This is the platform of a small two-wheel classroom robot; everything hangs from it or stands on it. Datum: the middle of the axle, x sideways, y rearward. Its underside is 11.5 mm above the axle.

- Tyres: 65 mm diameter, inner sides at x ±46.5.
- Four flat hangers for the drives, stems 2.5 (x) by 11 (y), at x ±21.75 and ±43.05, y 20.6. Their heads rest on top.
- Two casters: M3 rectangles, 28.5 (x) by 22.5 (y), centred at y −39.5 and 47.5.
- Upper-plate posts: M3, x ±32.5, y −39 and 54.
- Light sensors: openings 14 (x) by 7 at x ±17.5, y 0. Discs 25 mm across and 3 thick, on the axle line, rise into them.
- Payload 5 N; bare circuit boards lie on top.
- Stay within 78 mm of the datum.
- 20,000 a year, with a new hole layout yearly.

The surface must insulate and the holes change every year, so I laser-cut it from 2.5 mm acrylic; a new layout needs no tool. The outermost post holes lie 63 mm from the middle, and a disc of 135 leaves 2.8 mm of land outside them. The two spare holes at the front, x ±14, are at y −61.5, which leaves 2.7 mm; at y −63.3 they would lie 64.8 mm out and keep only 1.0 mm, which a screw can crack.

Notches bring the waist to 86 mm, 3.5 mm clear of each tyre. At the deck's underside a tyre is 61 mm long; the notch is 75 there and flares outward. Its inner corners get 1.25 mm radii.

Hanger slots are 2.7 by 11.2, 0.2 over the stems. The outer pair falls on the waist's edge and becomes open recesses 1.3 mm deep. A second arm, 6.4 by 20, crosses each sensor opening and gives the disc 1.7 mm on each side. M3 holes are 3.4. A 17 mm hole ahead of the axle passes wires.

The model, in FreeCAD:

```python
"""Deck. x and y run from the middle of the axle; z = 0 is the underside, 11.5 above it."""

import FreeCAD as App
import Part
from FreeCAD import Vector
from math import radians, tan

SHEET_T = 2.5  # deck and tabs are nested on one sheet
DECK_D = 135
WAIST, NOTCH_L, NOTCH_FLARE, EAR_R = 86, 75, 8, 3
M3_HOLE = 3.4
CABLE_HOLE_D, CABLE_HOLE_Y = 17, -17.5
WINDOW_X, DISC_ARM, SENSOR_ARM = 17.5, (6.4, 20), (14, 7)
OVAL_X, OVAL, OVAL_END_R = 6.8, (5, 3.5), 1.25
POST_X, POST_Y = 32.5, (-39, 54)  # for the four posts of an upper deck, ahead of and behind the gearmotors; the posts go on first
RIM_HOLES = [(41.7, 48), (22.5, 59)]  # in each quarter
END_HOLES = [(14, -61.5), (8, 51.5)]  # on each side
TAB_W = 11
TAB_PLAY = 0.2
GEARBOX_X = 32.4
CASE_W = 18.8
MOUNT_X = 20.6
CASTER_Y = {"front": -39.5, "rear": 47.5}
CASTER_PITCH = (28.5, 22.5)


def upright_edges(shape):
    return [e for e in shape.Edges if abs(e.CenterOfMass.z - SHEET_T / 2) < 0.01]


def deck_outline():
    flare = DECK_D / 2 * tan(radians(NOTCH_FLARE))
    outline = Part.makeCylinder(DECK_D / 2, SHEET_T)
    for side in (1, -1):
        floor, mouth = side * WAIST / 2, side * (WAIST + DECK_D) / 2
        notch = Part.makePolygon([
            Vector(floor, -NOTCH_L / 2, 0),
            Vector(mouth, -NOTCH_L / 2 - flare, 0),
            Vector(mouth, NOTCH_L / 2 + flare, 0),
            Vector(floor, NOTCH_L / 2, 0),
            Vector(floor, -NOTCH_L / 2, 0),
        ])
        outline = outline.cut(Part.Face(notch).extrude(Vector(0, 0, SHEET_T)))
    outline = outline.makeFillet(EAR_R, [e for e in upright_edges(outline) if abs(e.CenterOfMass.x) > WAIST / 2 + 1])
    return outline.makeFillet(SHEET_T / 2, [e for e in upright_edges(outline) if abs(abs(e.CenterOfMass.x) - WAIST / 2) < 0.01])


def oval(x):
    long, short = (size / 2 for size in OVAL)
    flank = (long ** 2 + short ** 2 - 2 * long * OVAL_END_R) / (2 * (short - OVAL_END_R))
    # where the flanks run into the rounded ends
    tx = (long - OVAL_END_R) * flank / (flank - OVAL_END_R)
    ty = (flank - short) * OVAL_END_R / (flank - OVAL_END_R)
    points = [(-tx, ty), (0, short), (tx, ty), (long, 0), (tx, -ty), (0, -short), (-tx, -ty), (-long, 0), (-tx, ty)]
    points = [Vector(x + px, py, 0) for px, py in points]
    arcs = [Part.Arc(*points[i:i + 3]).toShape() for i in (0, 2, 4, 6)]
    return Part.Face(Part.Wire(arcs)).extrude(Vector(0, 0, SHEET_T))


def rectangle(x, y, length, width):
    return Part.makeBox(length, width, SHEET_T, Vector(x - length / 2, y - width / 2, 0))


def hole(x, y, diameter=M3_HOLE):
    return Part.makeCylinder(diameter / 2, SHEET_T, Vector(x, y, 0))


cuts = [hole(0, CABLE_HOLE_Y, CABLE_HOLE_D)]
for side in (1, -1):
    # windows for the encoder discs and their fork sensors
    cuts.append(rectangle(side * WINDOW_X, 0, *DISC_ARM).fuse(rectangle(side * WINDOW_X, 0, *SENSOR_ARM)).removeSplitter())
    cuts.append(oval(side * OVAL_X))
    # a slot and an edge recess for each pair of tabs
    for end in (1, -1):
        x = side * GEARBOX_X + end * (CASE_W + SHEET_T) / 2
        cuts.append(rectangle(x, MOUNT_X, SHEET_T + TAB_PLAY, TAB_W + TAB_PLAY))

    for y in POST_Y:  # each post hole has a spare twin at the other end; those over the motors take wires or ties only
        cuts += [hole(side * POST_X, y), hole(side * POST_X, -y)]
    for y in CASTER_Y.values():
        cuts += [hole(side * CASTER_PITCH[0] / 2, y + end * CASTER_PITCH[1] / 2) for end in (1, -1)]
    for x, y in RIM_HOLES:
        cuts += [hole(side * x, y), hole(side * x, -y)]
    for x, y in END_HOLES:
        cuts.append(hole(side * x, y))

deck = deck_outline().cut(cuts).removeSplitter()

result = deck
Part.show(result)
```
